Two aluminium side pieces at the nose of a small quadcopter must be held 21 mm apart, face to face, by spacers that also carry a printed camera mount. Each side piece is 6 mm thick, and an M3 x 12 screw comes through it into each end of the spacer, on the spacer's axis. The mount surrounds the spacer over its whole length with a boss 7 mm across, which will be bored to suit and needs a wall of about 0.8 mm. It is pushed on endways and grips on fine ribs that must not be shaved off. The mount's camera pulls with 16 N from well above the two spacers, which can load each of them sideways with about 40 N, and crashes push the side pieces together. With two in each craft, the maker needs 800 a year.

Length is the one size that matters here: 21 mm, with both ends faced square, because it sets the gap between the side pieces.

The boss leaves room for a spacer of up to about 5.4 mm. I take 5 mm round bar in 6061-T6, which turns and taps well and is light. Steel would add weight that a side load of 40 N doesn't call for.

Each screw reaches 12 - 6 = 6 mm into the tube, so the M3 threads are 7.5 mm deep from both ends. The 2.5 mm tapping hole goes right through: one drilling serves both threads, chips get out and it saves a little mass. That leaves a 1 mm wall round the thread, enough to take the clamping of the screws.

Chamfers of 0.3 mm on the outer edges lead the tube past the mount's ribs without cutting them.

The part in CadQuery (millimetres):

```python
"""Cross tube."""

import cadquery as cq

POST_D, POST_THREAD = 5, 7.5  # thread depth
LEAD_IN = 0.3
CHEEK_X = 10.5
length = 2 * CHEEK_X

tube = (
    cq.Workplane("XY")
    .circle(POST_D / 2)
    .extrude(length)
    .edges("%CIRCLE")
    .chamfer(LEAD_IN)
    .faces(">Z")
    .workplane()
    .cboreHole(2.5, 3, POST_THREAD)  # M3
    .faces("<Z")
    .workplane()
    .hole(3, POST_THREAD)  # M3
)

result = tube
```
